Your part joins a side brush to its gearmotor on a street sweeper.

Motor side: a 20 mm shaft pointing down, with a round-ended 6 mm key whose top is 12.5 mm from the axis and which is 32 mm long. The shaft has a 25 mm shoulder 42 mm above its end, and an M8 thread in the end for a screw with a 32 mm washer.

Brush side: a plastic disc with a 40.4 mm centre bore and four 9 mm holes on a 100 mm circle. The disc's top face lies 39 mm below the shaft's shoulder. Four M8 screws come up from below and reach 10 mm past the disc. Crews change brushes on the street.

The motor peaks at 11 Nm; knocks on the disc reach 600 N sideways. Wet grit all day. 120 a year.

The part is round, keyed and made 120 times a year, so it is turned from 6061-T6, broached for the key and tapped for the brush. Aluminium keeps the weight at the arm's end low and stands wet grit.

The hub is 44 mm across and runs up to the shaft's shoulder. It is 43 mm long over all, 1 mm more than the shaft, so the end washer clamps the hub and not the shaft's end. The flange is 118 mm across and 14 mm thick, which holds the screws' full 10 mm of thread. Threads in the flange mean that nobody has to hold a nut when a brush is changed.

A 40 mm spigot, 4 mm high, centres the brush, so the screws only clamp. At 11 Nm the key presses with 1,100 N on about 2.5 × 26 mm between its round ends, or 17 MPa.

CAD program (build123d, mm):

```python
"""Brush flange.

z points up along the shaft's axis from the bristles' tips: the disc lies from 103 to 121, and the shaft's shoulder at 160.
"""

import math
from build123d import *

SHAFT_D, KEY_W, KEY_TOP = 20, 6, 12.5  # DIN 6885 key 6 x 6
DISC_Z = 103
DISC_T = 18
FLANGE_CIRCLE = 100
ADD = Mode.ADD
CUT = Mode.SUBTRACT


def sin(degrees):
    return math.sin(math.radians(degrees))


def cos(degrees):
    return math.cos(math.radians(degrees))


def tan(degrees):
    return math.tan(math.radians(degrees))


def circle_of(diameter, count, start=45):
    return [(diameter / 2 * cos(start + 360 * k / count), diameter / 2 * sin(start + 360 * k / count)) for k in range(count)]


def facing(point, way, x_dir=None):
    """The place at a point whose z axis looks that way."""
    return Plane(origin=point, z_dir=way, x_dir=x_dir).location


def outline(corners, plane=Plane.XY):
    """A closed sketch through corners (u, v) or (u, v, radius)."""
    points, rounds = [Vector(*c[:2]) for c in corners], []
    for k, (point, corner) in enumerate(zip(points, corners)):
        radius = corner[2] if len(corner) > 2 else 0
        back, on = (points[k - 1] - point).normalized(), (points[(k + 1) % len(points)] - point).normalized()
        half = back.get_angle(on) / 2
        crown = point + (back + on).normalized() * (radius / sin(half) - radius) if radius else None
        rounds.append((point + back * (radius / tan(half)), crown, point + on * (radius / tan(half))))
    with BuildSketch(plane) as sketch:
        with BuildLine():
            for (start, crown, end), following in zip(rounds, rounds[1:] + rounds[:1]):
                if crown is not None:
                    ThreePointArc(start, crown, end)
                if (following[0] - end).length > 1e-6:
                    Line(end, following[0])
        make_face()
    return sketch.sketch


def block(x0, x1, y0, y1, z0, z1, mode=ADD):
    with Locations(((x0 + x1) / 2, (y0 + y1) / 2, (z0 + z1) / 2)):
        Box(abs(x1 - x0), abs(y1 - y0), abs(z1 - z0), mode=mode)


def bosses(diameter, points, start, end, axis=Axis.Z, mode=ADD):
    """Cylinders along an axis; points are (x, y) across Z, (y, z) across X and (x, z) across Y."""
    middle, k = (start + end) / 2, [round(v) for v in axis.direction].index(1)
    with Locations(*[facing((*p[:k], middle, *p[k:]), axis.direction) for p in points]):
        Cylinder(diameter / 2, abs(end - start), mode=mode)


def holes(diameter, points=((0, 0),), start=-1200, end=1200, axis=Axis.Z):
    bosses(diameter, points, start, end, axis, CUT)


def turned(profile, mode=ADD):
    """Revolves (radius, z) corners about Z."""
    revolve(outline(profile, Plane.XZ), Axis.Z, mode=mode)


def keyed_bore(diameter, width, top):
    holes(diameter)
    block(0, top + 0.3, -width / 2, width / 2, -200, 200, CUT)


FLANGE_Z = DISC_Z + DISC_T

z = FLANGE_Z
with BuildPart() as flange:
    turned([(10.5, z - 4), (19.5, z - 4), (20, z - 3.5), (20, z), (58.5, z), (59, z + 0.5), (59, z + 13), (58, z + 14), (22, z + 14), (22, 159),
            (21, 160), (10.5, 160), (10, 159.5), (10, z - 3.5)])
    keyed_bore(SHAFT_D, KEY_W, KEY_TOP)
    holes(8, circle_of(FLANGE_CIRCLE, 4))

result = flange.part
```
